The ram carries a cutting torch out of the lower end of a lifter. Positions are measured along it from the shoulder that it stands against.

- Holder: bore 25.02 mm, 10 mm deep, pinched; hole in the shoulder 20 mm.
- A turning screw, 16 mm, reaches up to 153 mm inside.
- Sealed ball bearing for a 25 mm shaft, 59 mm long. It covers 167 to 226 mm at the top of the stroke and 17 to 76 mm at the bottom.
- Bellows cuff, ending at 254 mm.
- Torch clamp, 16 mm thick, beyond the cuff.
- Load: 98 N, hanging 98 mm to the side.
- Metal dust must not get in at the outer end.
- Build rate: 800 a year.

Since balls and lip seals run on the outside while a screw turns inside, hardened hollow shafting suits both. It is bought ground, 25 mm outside and 19 mm inside, which leaves 1.5 mm round the screw. Usual hollow shafting has a thicker wall, so this size must be ordered specially. The shop only cuts, faces, chamfers and bores one end.

The clamp needs the ram to reach 254 + 16 = 270 mm; it is 272 mm long.

The torch's tilt is 98 N × 98 mm = 9.6 N m. On a section modulus of 1,022 mm³ that is 9.4 MPa. Over the 196 mm beyond the bearing at full stroke, the tube itself bends by 0.07 mm.

Outside chamfers of 1 mm spare the bearing's seals during assembly, and a 0.5 mm lead-in guides the screw. The outer end is bored to 20 mm, 7 mm deep, for a pressed cup plug that keeps dust off the screw.

The part in build123d (millimetres):

```python
"""Ram."""

from build123d import *

LEAD_IN = 0.5
LMK25 = dict(d=25, outside=40, length=59, round=62, square=50, flange=8, pcd=51, screw=5, ball=4, rows=6)
RAM_D, RAM_L, RAM_CHAMFER = LMK25["d"], 272, 1
RAM_BORE = 19
CUP_D = 20
CUP_SEAT = 7
UP = (Align.CENTER, Align.CENTER, Align.MIN)
DOWN = (Align.CENTER, Align.CENTER, Align.MAX)


def drill(d, depth):
    Cylinder(d / 2, depth, align=DOWN, mode=Mode.SUBTRACT)


def lead_in(d):
    Cone(d / 2, d / 2 + LEAD_IN, LEAD_IN, align=DOWN, mode=Mode.SUBTRACT)


def disc(d, start, end, mode=Mode.ADD):
    with Locations((0, 0, start)):
        Cylinder(d / 2, end - start, align=UP, mode=mode)


with BuildPart() as ram:
    Cylinder(RAM_D / 2, RAM_L, align=UP)
    chamfer(ram.edges().filter_by(GeomType.CIRCLE), RAM_CHAMFER)
    disc(RAM_BORE, 0, RAM_L, Mode.SUBTRACT)
    with Locations(Rot(180, 0, 0)):
        lead_in(RAM_BORE)
    with Locations((0, 0, RAM_L)):
        drill(CUP_D, CUP_SEAT)
        lead_in(CUP_D)

result = ram.part
```
